We need the floor under a circuit breaker's spring drive, 1500 a year. It ties the housing to the truck. Underside z 53, from x 178 to the front cover at x 301; 588 wide. (x from the pole axes, y from the middle, z from the floor; mm.)

On it stand side plates at y ±291 to 294, cheeks at ±70 to 73, and two 4 mm ribs at x 184 and 244, from y -73 to -291.

Fixings, x/y:
- truck M8: 205/±280; earth strip M10: 190.5/124
- gearmotor M6: 215 and 259/110 and 144
- closing spring's M12 eye bolt: 214/-130, pulling up 2790 N; its jam nut, 21 across, sits on a lug underneath
- racking nut M8: 258/-26; lock bearing M6: 231/-56 and -84
- standoffs 7.1: 208/26, 284/21.5
- cover M5: y ±225, z 68.5

A 6 mm feeler rises at 266/26. The truck's screw, y 0, is greased from above.

This floor collects fixings from the truck, the drive and the cover, so it is one laser-cut sheet of S235, 3 mm thick, with a single bend. The 22 mm lip at the front stiffens the free edge and takes the cover's two weld nuts.

The closing spring's 2790 N does not hang on the 3 mm sheet alone: the lug below and the ribs above clamp it between them. The hole there is 22 mm, so the 21 mm jam nut drops through and seats on the lug.

There are four large openings with 10 mm corners; the one over the truck's screw gives access for greasing. Two lie beside the spring's ribs. One ends 2 mm short of them on either side and the other starts 11 mm in front, so both ribs stand on whole metal.

Truck and earth strip are bolted from below into weld nuts, in holes of 10.5 and 12.5 mm. The feeler has a 12 mm hole, 3 mm clear all round.

The part in CadQuery (millimetres):

```python
"""Sill."""

import cadquery as cq

WALL, HALF_W = 3, 294
FRONT_X = 301
BASE_Z = 53
ROOF_Z = 487
LIP = 22
SILL_X = 178
TRUCK_BOLTS = [(x, y) for x in (-30, 205) for y in (-280, 280)]  # (x, y)
COVER_SCREWS = [(y, z) for y in (-225, 225) for z in (BASE_Z + 15.5, ROOF_Z - 15.5)]  # (y, z)
TRAY_T = 2
TRAY_X1 = 275
NUT_L = 30
GUIDE_ROD_Y = 26
NUT_X = TRAY_X1 - TRAY_T - NUT_L
SILL_BOLT = (NUT_X + NUT_L / 2, -GUIDE_ROD_Y)  # (x, y)
FEELER_X = 266
FEELER_D = 6
LOCK_Y = -70
LOCK_BEARING_X = 231
LOCK_SCREW_PITCH = 28
LOCK_SCREWS = [(LOCK_BEARING_X, LOCK_Y + s * LOCK_SCREW_PITCH / 2) for s in (-1, 1)]  # (x, y)
EARTH_Y = 124
EARTH_BOLT = (SILL_X + 12.5, EARTH_Y)
LINK_T = 4
SIDE_PLAY = 0.5
CAM = (214, 385)
MOTOR = (245, 106)
CLOSING_SPRING_Y = -130
BLOCKER_SPRING_XS = (208, 284)
GEARBOX_Y = 102
GEARBOX_SCREWS = [(MOTOR[0] + x, GEARBOX_Y + y) for x in (-30, 14) for y in (8, 42)]  # (x, y)

WELD_NUT_HOLE = {5: 7, 6: 8, 8: 10.5, 10: 12.5}
BLOCKER_YS = (GUIDE_ROD_Y, GUIDE_ROD_Y - LINK_T - SIDE_PLAY)

part = (
    cq.Workplane("XZ")
    .moveTo(SILL_X, BASE_Z)
    .lineTo(FRONT_X - 2 * WALL, BASE_Z)
    .tangentArcPoint((FRONT_X, BASE_Z + 2 * WALL), relative=False)
    .lineTo(FRONT_X, BASE_Z + LIP)
    .lineTo(FRONT_X - WALL, BASE_Z + LIP)
    .lineTo(FRONT_X - WALL, BASE_Z + 2 * WALL)
    .tangentArcPoint((FRONT_X - 2 * WALL, BASE_Z + WALL), relative=False)
    .lineTo(SILL_X, BASE_Z + WALL)
    .close()
    .extrude(HALF_W, both=True)
)

base = cq.Workplane("XY", origin=(0, 0, BASE_Z))
for d, places in (
    (WELD_NUT_HOLE[8], TRUCK_BOLTS[2:]),
    (WELD_NUT_HOLE[10], [EARTH_BOLT]),
    (22, [(CAM[0], CLOSING_SPRING_Y)]),
    (9, [SILL_BOLT]),
    (6.6, GEARBOX_SCREWS + LOCK_SCREWS),
    (7.1, list(zip(BLOCKER_SPRING_XS, BLOCKER_YS))),
):
    part = part.cut(base.pushPoints(places).circle(d / 2).extrude(WALL))

part = part.cut(
    cq.Workplane("YZ", origin=(FRONT_X, 0, 0))
    .pushPoints(COVER_SCREWS[::2])
    .circle(WELD_NUT_HOLE[5] / 2)
    .extrude(-WALL)
)

# The feeler's hole, then the four large openings; the one at y -15 is for greasing the truck's screw
part = part.cut(base.pushPoints([(FEELER_X, GUIDE_ROD_Y)]).circle(FEELER_D).extrude(WALL))
for middle, w, h in (((273, -175), 32, 180), ((214, -213), 52, 104), ((214, -15), 48, 50), ((238, 215), 96, 104)):
    part = part.cut(base.center(*middle).rect(w, h).extrude(WALL).edges("|Z").fillet(10))

result = part
```
